This gear is the driven wheel of the first reduction in a robot's forearm roll drive.

- Mating pinion: 14 teeth, module 1.5, 20 degrees, profile shift +0.4, 26 mm wide, at a centre distance of 88.5 mm.
- Reduction wanted: about 7.4 to 1.
- Shaft: a ground seat of 35.08 mm, 22 mm long, beside a 50 mm shoulder; the shaft has a 12 mm bore.
- Torque: 442 N m at peak, in both directions, without slipping or added play.
- Speed: up to 170 rpm, in oil.
- Needed: 1,000 a year.

With 14 teeth on the pinion, 104 teeth give 7.43 to 1 and exactly the 88.5 mm centre distance. The pinion's +0.4 shift is matched by -0.4 here. The face is 22 mm, inside the pinion's 26, so small errors along the shaft don't matter.

At peak the teeth carry 442 / 0.078 = 5.7 kN, both ways. 16MnCr5 is turned, hobbed and case-hardened for hard flanks over a tough core.

A key would add play, so the wheel is shrunk on. Its bore is ground to 35.00 mm. The 0.08 mm of interference presses with about 200 MPa and holds 0.12 x 200 x pi/2 x 35² x 20.4 = 940 N m, twice the peak. Heating to 180 °C opens the bore by only 0.06 mm, so the shaft has to be chilled as well.

The disc stays solid, with 0.8 mm chamfers in the bore to start the fit.

The part in CadQuery (millimetres):

```python
"""Roll wheel. Its axis is z; the face against the shaft's shoulder lies at z = 76, the other at z = 98."""

import math
import cadquery as cq

MODULE = 1.5
TEETH = 104
Z0, Z1 = 76, 98
SHIFT = -0.4
BACKLASH = 0.05
WHEEL_SEAT = 35

pitch_r = MODULE * TEETH / 2
tip_r = pitch_r + MODULE * (1 + SHIFT)


def polar(radius, degrees):
    return radius * math.cos(math.radians(degrees)), radius * math.sin(math.radians(degrees))


def flank():
    """(radius, degrees) from the root to past the tip, as the hob generates it."""
    m, slope = MODULE, math.radians(20)
    nose, line = 0.3 * m, SHIFT * m

    def width(h):
        return math.pi * m / 4 + BACKLASH / 2 + (h - line) * math.tan(slope)

    centre = line - 1.25 * m + nose
    rack = [
        (width(centre) - nose / math.cos(slope) + nose * math.cos(a), centre - nose * math.sin(a), a)
        for a in map(math.radians, (90, 55, 32, 20))
    ]
    along = pitch_r * math.sin(slope)
    top = (math.sqrt(along ** 2 + (tip_r + 0.1 * m) ** 2 - pitch_r ** 2) - along) * math.sin(slope)
    rack += [(width(h), h, slope) for h in (rack[-1][1] + (top - rack[-1][1]) * f for f in (0.35, 0.6, 0.8, 1))]
    touch = [(-h / math.tan(a), pitch_r + h, s) for s, h, a in rack]
    return [(math.hypot(x, y), math.degrees(math.atan2(x, y) - (x - s) / pitch_r)) for x, y, s in touch]


def toothed(points):
    """Involute spur teeth of 20 degrees from Z0 to Z1; a gap lies on x."""
    step = 360 / TEETH
    end_r, end_angle = points[-1]
    outline = cq.Workplane("XY", origin=(0, 0, Z0)).moveTo(*polar(end_r, -end_angle))
    for k in range(TEETH):
        left, right = ([polar(r, k * step + side * a) for r, a in points] for side in (-1, 1))
        outline = (
            outline.spline(left[-2::-1], includeCurrent=True)
            .lineTo(*right[0])
            .spline(right[1:], includeCurrent=True)
            .lineTo(*polar(end_r, (k + 1) * step - end_angle))
        )
    return outline.close().extrude(Z1 - Z0)


blank = (
    cq.Workplane("XY", origin=(0, 0, Z0))
    .circle(tip_r)
    .circle(WHEEL_SEAT / 2)
    .extrude(Z1 - Z0)
    .faces("<Z or >Z")
    .edges(cq.selectors.RadiusNthSelector(0))
    .chamfer(0.8)
)

result = blank.intersect(toothed(flank()), clean=False)
```
